Over the motor of a linear robot stands a bridge that carries the cover's end and anchors two leads. Datum in mm: frame seat z 0, its screws x 0, centreline y 0.
- Frame: M4 threads at x 0, y ±44, in flat seats that run from y ±30 out to shoulders at y ±51.5.
- Cover: underside at z 48; M4 screws from above at x −12.5, y ±24.5. Its end is at x −5.5, and the space above the motor beyond x −3.5 stays free.
- Motor: within y ±20, up to z 31. Its lead outlets reach y ±35.5 and z 22.5, and end at x −10 on the +y side and x −18 on the −y side.
- Leads: 10 in diameter, running along x at y ±29, z 16, from the outlets; each must stand a 100 N tug.
- 100 N from a person leaning on the cover's end.
- It earths the cover to the frame.
- Make 1,500 a year.

A bridge that is light, conducts and needs no precision is a folded strip: 2 mm DC01, laser cut, bent four times and zinc plated.

The legs have a step because two neighbours want different places. Low down they must stand behind the motor's outlets, so they begin at x −9.5. Higher up, above the outlets, they step forward to meet a top that spans x −20 to −5, under the cover's screws and clear of the free space.

The legs' inner faces are at y ±34, exactly where the leads' sides run. Each leg has four 5 mm holes for two cable ties, which bind the lead straight to the steel.

The sheet is too thin for an M4 thread, so the top has two 5.4 mm holes for clinch nuts. With 50 N at each cover screw, 10.5 mm from the leg, the top sees about 80 MPa beside the nut's hole. The feet turn outward and carry one clearance hole each.

The model, in build123d:

```python
"""Cover bracket.

x = 0 is at the foot screws. z counts from the frame's base, so the seat under the feet is at z = 26 (RAIL_Z).
"""

from build123d import *

def both_sides(half):
    """A symmetric outline from its right half, listed counter-clockwise."""
    return [*half, *mirrored(half)]


def mirrored(corners):
    return [(-y, z, r) for y, z, r in reversed(corners)]


SIDES = (-1, 1)
CLEAR = {2.5: 2.7, 3: 3.4, 4: 4.5, 5: 5.5, 6: 6.6}
STROKE = 850
LENGTH = STROKE + 255
WIDTH = 136
HALF = WIDTH / 2
CAP_T, HOOD_L = 4, 15
RAIL_Y = 44
RAIL_Z = 26
FRAME_L = LENGTH - 2 * CAP_T
SEAT_Z = 11
COVER_T = 2
COVER_Z = 76
COVER_SEAT_Z = COVER_Z - COVER_T
COVER_SCREW_END, COVER_SCREW_Y = 7.5, 24.5
COVER_SCREWS = [(x, s * COVER_SCREW_Y) for x in (COVER_SCREW_END, FRAME_L - HOOD_L - COVER_SCREW_END) for s in SIDES]
CABLE_D = 10
CABLE_Y, CABLE_Z = 29, 42  # the leads' centres
STRAP_T, STRAP_R, STRAP_X, STRAP_W, STRAP_FOOT_Y = 2, 1, 1087, 19, 50.5  # legs and feet
STRAP_Y = CABLE_Y + CABLE_D / 2
STRAP_TOP_X, STRAP_TOP_W = COVER_SCREWS[-1][0] - STRAP_X, 15  # the top lies ahead of the legs, clear of the free space above the motor
STRAP_KNEE_Z = (54, 66)  # between these heights each leg steps forward
STRAP_NUTS = [(STRAP_TOP_X, s * COVER_SCREW_Y) for s in SIDES]
STRAP_SCREWS = [(STRAP_X, s * RAIL_Y) for s in SIDES]
CLINCH_HOLE = 5.4
TIE_T = 1.3
TIE_X = (-4.5, 4.5)
TIE_HOLE_D, TIE_HOLES = 5, [(x, CABLE_Z + s * (CABLE_D + TIE_T) / 2) for x in TIE_X for s in SIDES]
DOWN = (Align.CENTER, Align.CENTER, Align.MAX)
CUT = Mode.SUBTRACT


def outline(corners):
    with BuildSketch() as shape:
        Polygon(*[c[:2] for c in corners], align=None)
        for radius in {c[2] for c in corners} - {0}:
            fillet([shape.vertices().sort_by_distance((u, v, 0))[0] for u, v, r in corners if r == radius], radius)
    return shape.sketch


def from_above(points, z):
    return Locations(*[(x, y, z) for x, y in points])


def drill(d, depth, chamfer_by=0):
    """A hole at each active location."""
    Cylinder(d / 2, depth, align=DOWN, mode=CUT)
    if chamfer_by:
        Cone(d / 2, d / 2 + chamfer_by, chamfer_by, align=DOWN, mode=CUT)


def shifted(points, dx):
    return [(x + dx, y) for x, y in points]


STRAP_OUTLINE = both_sides([
    (STRAP_Y, COVER_SEAT_Z - STRAP_T, STRAP_R), (STRAP_Y, RAIL_Z, STRAP_R + STRAP_T), (STRAP_FOOT_Y, RAIL_Z, 0), (STRAP_FOOT_Y, RAIL_Z + STRAP_T, 0),
    (STRAP_Y + STRAP_T, RAIL_Z + STRAP_T, STRAP_R), (STRAP_Y + STRAP_T, COVER_SEAT_Z, STRAP_R + STRAP_T)])


def strap_side(top, knees, foot):
    """The bracket's outline along x, between these four levels."""
    (x0, x1), (x2, x3) = [[x + s * w / 2 for s in SIDES] for x, w in ((STRAP_TOP_X, STRAP_TOP_W), (0, STRAP_W))]
    low, high = knees
    return [(x0, top, 0), (x0, low, 3), (x2, low, 2), (x2, foot, 0), (x3, foot, 0), (x3, high, 3), (x1, high, 2), (x1, top, 0)]


with BuildPart() as bracket:
    with BuildSketch(Plane.YZ):
        add(outline(STRAP_OUTLINE))
    extrude(amount=STRAP_W + STRAP_TOP_W, both=True)
    with BuildSketch(Plane.XZ):
        add(outline(strap_side(COVER_Z, STRAP_KNEE_Z, SEAT_Z)))
        with Locations(*TIE_HOLES):
            Circle(TIE_HOLE_D / 2, mode=CUT)
    extrude(amount=HALF, both=True, mode=Mode.INTERSECT)
    with from_above(STRAP_NUTS, COVER_SEAT_Z):
        drill(CLINCH_HOLE, STRAP_T)
    with from_above(shifted(STRAP_SCREWS, -STRAP_X), RAIL_Z + STRAP_T):
        drill(CLEAR[4], STRAP_T)

result = bracket.part
```
